Inside a robot's elbow a coil of harness winds and unwinds right above a belt drive. Keep the two apart. Origin is the large pulley's axis on the machined bulkhead, with z up from it and x toward the motor. Seen from above, y and all angles run clockwise from x.

The pulleys end at z = 18, and the motor's axis is at x = 62. A 3 mm motor plate lies on the bulkhead from x = 40 to 85, y = ±34. The harness, 8 mm thick, rises at (31, 33). It makes one turn of 30 mm radius about (26, −8), near z = 53, then goes down the middle through a fixed-length tube, 19 mm across, that turns and ends at z = 24. Over the coil's centre the cap's roof is about 66 mm up, but beyond x = 64 it drops to about 30, and the coil mustn't slip in there. The bulkhead has M4 threads, 10 mm deep, on a 44 mm radius at 150°, 210° and 310°. Expect a technician's thumb. 300 yearly.

A tray on legs separates coil and belt. Its underside is at z = 20, 2 mm above the pulleys, and it is 4 mm thick. A disc of 40 mm radius and a tongue 68 mm wide, out to x = 60, lie under most of the coil. A 22 mm notch lets the harness up, and a 21 mm hole clears the turning tube by 1 mm.

At the tongue's end a lip rises to z = 34, above the low part of the cap's roof, so the coil can't slip over the motor.

The three legs are 11 mm tubes with an 8.2 mm bore. The screw heads sit at the bottom on 2.4 mm of nylon, so short screws do. The tongue overhangs, and a thumb could push it onto the pulley. Two 6 mm feet at (56, 29) and (56, −29) therefore end 0.2 mm above the motor plate and stop the tongue's corners. With the first foot alone, the corner at y = −34 would be free, 32 mm beyond its leg. In a 2.4 mm tray a thumb's 50 N would bend the nylon there by about 3 mm (26 mm long, 51 mm wide, 1700 MPa), and the pulley is only 2 mm below. A 4 mm tray would cut that to about 0.6 mm, but it could still tilt on its legs, and the second foot stops that at next to no cost. The disc's edge beside the notch, near (8, 36), is free, 40 mm beyond the line through the legs at 150° and 310°. There 50 N would bend a 2.4 mm tray by about 8 mm (40 mm long, 70 mm wide), onto the large pulley. So the tray is 4 mm thick, level with the tube's end. That cuts the bending to 22%, about 1.7 mm, which the 2 mm gap allows.

Legs, feet and lip point both ways from the tray. Sintered PA12 makes that in one piece without a mould.

The part in CadQuery (millimetres):

```python
"""Coil guard. A tray on three hollow legs over the belt. The large pulley's axis is z, but here z points down: the bulkhead lies at z = -44 and the tray's underside at z = -64. x and y are the brief's. The harness comes up through the notch; the lip closes its coil's room at the cap's step."""

import math
import cadquery as cq

CENTRE = (0, 0)
CLEAR = {2.5: 2.9, 3: 3.4, 4: 4.5, 5: 5.5, 6: 6.6}
SIZE_20_BORE = 21
PLATE_100_THICK = 3


def polar(radius, angle, centre=CENTRE):
    return centre[0] + radius * math.cos(math.radians(angle)), centre[1] + radius * math.sin(math.radians(angle))


BULKHEAD = 44
GUARD_RADIUS, GUARD_LEG, GUARD_WALL, GUARD_TRAY, GUARD_TONGUE, GUARD_LIP = 40, 20, 2.4, 4, (60, 68), 14
GUARD_SCREW_RADIUS, GUARD_SCREW_ANGLES = 44, (150, 210, 310)
GUARD_SCREWS = [polar(GUARD_SCREW_RADIUS, angle) for angle in GUARD_SCREW_ANGLES]
GUARD_FEET, GUARD_NOTCH = [(56, 29), (56, -29)], (28, 28)


def sheet(level):
    """The workplane at a level."""
    return cq.Workplane("XY", origin=(0, 0, -level))


def pegs(points, d, low, high):
    """Round bosses or holes from one level to another."""
    return sheet(low).pushPoints(points).circle(d / 2).extrude(low - high)


floor, (length, width) = BULKHEAD + GUARD_LEG, GUARD_TONGUE

tray = sheet(floor).circle(GUARD_RADIUS).extrude(-GUARD_TRAY)
tray = tray.union(sheet(floor).center(length / 2, 0).rect(length, width).extrude(-GUARD_TRAY))
for angle in GUARD_SCREW_ANGLES:
    arm = (
        sheet(floor)
        .pushPoints([polar(GUARD_SCREW_RADIUS / 2, angle)])
        .slot2D(GUARD_SCREW_RADIUS + 13, 13, angle)
        .extrude(-GUARD_TRAY)
    )
    tray = tray.union(arm)
notch = (
    sheet(floor)
    .pushPoints([polar(GUARD_RADIUS / 2, 90, GUARD_NOTCH)])
    .slot2D(GUARD_RADIUS + 22, 22, 90)
    .extrude(-GUARD_TRAY)
)
tray = tray.cut(notch)

lip = sheet(floor).center(length - GUARD_WALL / 2, 0).rect(GUARD_WALL, width).extrude(-GUARD_LIP)

guard = (
    tray.union(lip)
    .union(pegs(GUARD_SCREWS, 11, BULKHEAD, floor))
    .union(pegs(GUARD_FEET, 6, BULKHEAD + PLATE_100_THICK + 0.2, floor))  # over the motor's plate: they keep the tongue's corners off the pulley
    .cut(pegs(GUARD_SCREWS, 8.2, BULKHEAD + GUARD_WALL, floor + GUARD_TRAY))
    .cut(pegs(GUARD_SCREWS, CLEAR[4], BULKHEAD, floor))
    .cut(pegs([CENTRE], SIZE_20_BORE, floor, floor + GUARD_TRAY))
)

result = guard
```
